Carries the idling end of a turning weld table and leads its welding current into the column. Datum: the table bracket's face; distances run away from the table.

- Bracket: bore 60 mm, 25.4 mm thick, on the table side of the datum.
- Flange, 0 to 24 mm: bore 76 mm for the first 8, then 70. The shaft is fixed in it for good.
- Bearing cap, 29 to 37 mm: bore 71 mm.
- Bearing, 46 to 74 mm: bore 60 mm, held by an M60 x 2 locknut 14 mm wide.
- Brush plate, 126 to 148 mm: bore 64 mm.
- Brass collector: face at 212 mm, pilot bore 55 mm to 224 mm, four M8 screws on a 34 mm circle.
- Load: 5.4 kN across the bearing; 500 A at 60% duty.
- 300 a year.

Bearing, pilots and current all share one axis, so this is a single turned shaft of C45, 249 mm long. Bearing seat, thread and collector pilot are turned in one chucking, and the two press seats are ground.

Strength is no issue. From the bearing's middle to the flange is 36 mm, so the 69 mm shoulder bends with 194 N m, at 6 MPa. Nor is current: through this much steel 500 A loses about 3 W.

The order of fitting shapes it. The shaft is pressed into the flange from the table side, 0.05 mm tight, until its 75 mm head bottoms in the recess. The bracket then closes over the head, so it can't work out.

Toward the other end the seats step down: 69 as the bearing's shoulder, 60.02 for its seat, 60 for the thread, 55 for the collector. Cap, bearing and nut slide on in turn. A 57 mm relief lets the nut tighten fully.

CAD program (FreeCAD, mm):

```python
"""Tail shaft. Pressed into the tail flange up to its head, which the bracket then traps.

z = 0 is the column's face, 110 mm from the brief's datum, and z runs toward the table.
"""

import math
import FreeCAD as App
import Part
from FreeCAD import Vector


def ring(circle, count, z, first=0):
    """Evenly spaced spots on a bolt circle."""
    return [polar(circle, first + 360 * k / count, z) for k in range(count)]


def polar(circle, angle, z):
    return Vector(circle / 2 * math.cos(math.radians(angle)), circle / 2 * math.sin(math.radians(angle)), z)


PITCH = {8: 1.25}
TAP_DRILL = {8: 6.8}
RUN_OUT = 2  # pitches drilled past a blind thread
PILOT_PLAY = 0.03
SEAT_PRESS = 0.05
TAIL_Y = 1408
BRACKET_Y = 1298  # the bracket's face, from the table's middle
BRACKET_PILOT = 60
TAIL_FLANGE_BACK = 86
TAIL_BRACKET = TAIL_Y - BRACKET_Y
TAIL_BEARING, BEARING_Z = (60, 110, 28), 36  # 2212-2RS
BEARING_FRONT = BEARING_Z + TAIL_BEARING[2]
TAIL_BACK = -20
BRUSH_PLATE_BACK = TAIL_BACK - 18
SPRING_FITTED = 26
BRUSH_T = 38
COLLECTOR_PILOT = 12
BRUSH_FRONT = BRUSH_PLATE_BACK - SPRING_FITTED
COLLECTOR_FACE = BRUSH_FRONT - BRUSH_T
SHAFT_BACK = COLLECTOR_FACE - COLLECTOR_PILOT
SHAFT_TAIL, SHAFT_SEAT, SHAFT_HEAD, SHAFT_HEAD_BACK = 55, 70, 75, TAIL_BRACKET - 8
THREAD_START = BEARING_Z - 17
RELIEF = (57, BEARING_Z - 3, BEARING_Z + 1)
# steps (diameter, from z, to z)
TAIL_SHAFT = [(SHAFT_TAIL - PILOT_PLAY, SHAFT_BACK, THREAD_START), (TAIL_BEARING[0], THREAD_START, RELIEF[1]), RELIEF,
              (TAIL_BEARING[0] + 0.02, RELIEF[2], BEARING_FRONT), (69, BEARING_FRONT, TAIL_FLANGE_BACK),
              (SHAFT_SEAT + SEAT_PRESS, TAIL_FLANGE_BACK, SHAFT_HEAD_BACK), (SHAFT_HEAD, SHAFT_HEAD_BACK, TAIL_BRACKET),
              (BRACKET_PILOT - PILOT_PLAY, TAIL_BRACKET, TAIL_BRACKET + 25)]
SHAFT_THREADS = ring(34, 4, SHAFT_BACK, 45)


def drill(shape, spots, d, depth):
    """Cuts blind tapped holes, running up from their spots; the depth is that of the thread."""
    tools = []
    for spot in spots:
        tools.append(Part.makeCylinder(d / 2, depth, spot))
        tools.append(Part.makeCylinder(TAP_DRILL[d] / 2, depth + RUN_OUT * PITCH[d], spot))
    return shape.cut(tools)


def stepped(steps, edge):
    """The (diameter, z) points along a row of steps, with each edge that stands out chamfered."""
    points = []
    for k, (d, z0, z1) in enumerate(steps):
        ends = []
        for z, inward, other in ((z0, 1, k - 1), (z1, -1, k + 1)):
            rise = (d - steps[other][0]) / 2 if 0 <= other < len(steps) else math.inf
            size = min(edge, rise, (z1 - z0) / 2.5)
            ends += [(d - 2 * size, z), (d, z + inward * size)][::inward] if size > 0 else [(d, z)]
        points += [p for p in ends if not points or math.dist(p, points[-1]) > 1e-6]
    return points


def half_section(steps, edge):
    """The face that a round piece is revolved from."""
    outside = stepped(steps, edge)
    axis = [(0, outside[-1][1]), (0, outside[0][1])]
    points = [Vector(d / 2, 0, z) for d, z in outside + axis]
    return Part.Face(Part.makePolygon(points + points[:1]))


shaft = half_section(TAIL_SHAFT, edge=1).revolve(Vector(0, 0, 0), Vector(0, 0, 1), 360)
result = drill(shaft, SHAFT_THREADS, 8, 20)
Part.show(result)
```
